- It closes an opening under a drone's wing and carries the servo that moves the elevon. Crews change the servo in the field.
- Datum: the servo's shaft at its flange; x aft, y up, z outboard along the shaft.
- Servo, lying on its side: case x −28 to 8, y ±7.5, z −22 to 8. Its flange rests on z 0, with 2.2 mm tapping screws along z at x −31.5 and 11.5.
- Arm: 20 mm long with a 3 mm end radius, at z 13.5. At rest it points down and 6° forward, and it swings ±37° from there.
- Frame in the wing: underside at y −6.2, with M2 nuts at x −41.5 and 21.5, z −25.5 and 19.5. The servo and its mount stand up through its window, x −36 to 16 and z −23.5 to 18.5.
- Skin opening: x −46.5 to 26.5, z −30.5 to 24.5.
- Servo torque: 1.5 N m at stall, or 75 N at the arm.
- Outdoors, in light rain.
- 200 a year.

A servo that hangs on its cover comes out with it, so the crew needs no access inside the wing. The cover must then be plate and servo mount in one, which suits printed and painted PA12.

The plate is 72 × 54 × 1.5 mm and leaves 0.5 mm to the skin all round. Two blocks rise from it under the servo's flange, each 6.4 × 15 mm and 8 mm deep along the screw. The screws are 43 mm apart, so 1.5 N m puts 35 N on each, up or down. The 75 N at the arm adds 37.5 N fore and aft, which makes √(35² + 37.5²) = 51 N across each screw. The blocks are as tall as the servo is thick, and pass this load into the plate. The fore-and-aft part acts 7.5 mm above the plate and bends each block at its foot: 37.5 × 7.5/(8 × 6.4²/6) = 5 MPa, where PA12 bears over 40.

The arm works through a slot of 32 × 8 mm. At its forward limit the arm stands 43° from straight down. Its edge then crosses the plate's outer face at 9 × tan 43° + 3/cos 43° = 12.5 mm, and the slot gives 16. Four round bosses, 1.3 mm high, meet the frame at the M2 nuts, so the screws clamp solid material and don't bend the plate.

The part in CadQuery (millimetres):

```python
"""Port servo cover."""

import cadquery as cq

SERVO_CASE = (36, 15)
SERVO_HOLES = (-31.5, 11.5)
SERVO_ARM_Z = 13.5
COVER_X, COVER_Z, COVER_T, COVER_INSET = (-46, 26), (-30, 24), 1.5, 4.5
FRAME_LIFT = 1.3  # the servo frame over the cover
COVER_SCREWS = [(x, z) for x in (COVER_X[0] + COVER_INSET, COVER_X[1] - COVER_INSET) for z in (COVER_Z[0] + COVER_INSET, COVER_Z[1] - COVER_INSET)]


def make_servo_cover(hand=1):
    """Drawn about the servo, which it carries."""
    if hand < 0:
        return make_servo_cover().mirror("XZ")
    floor = cq.Workplane("XZ", origin=(0, -SERVO_CASE[1] / 2, 0))
    cover = (
        floor.center(sum(COVER_X) / 2, sum(COVER_Z) / 2)
        .rect(COVER_X[1] - COVER_X[0], COVER_Z[1] - COVER_Z[0])
        .extrude(COVER_T)
        .edges("|Y")
        .fillet(4)
    )
    arm_slot = floor.center(0, SERVO_ARM_Z).rect(32, 8).extrude(COVER_T).edges("|Y").fillet(3)
    bosses = floor.pushPoints(COVER_SCREWS).circle(3.5).extrude(-FRAME_LIFT)
    screws = floor.pushPoints(COVER_SCREWS).circle(1.2).extrude(5, both=True)
    posts = (
        cq.Workplane("XY")
        .pushPoints([(x, 0) for x in SERVO_HOLES])
        .rect(6.4, SERVO_CASE[1])
        .extrude(-8)
    )
    holes = cq.Workplane("XY").pushPoints([(x, 0) for x in SERVO_HOLES]).circle(0.85).extrude(-8)
    return cover.cut(arm_slot).union(bosses).cut(screws).union(posts).cut(holes)


result = make_servo_cover()
```
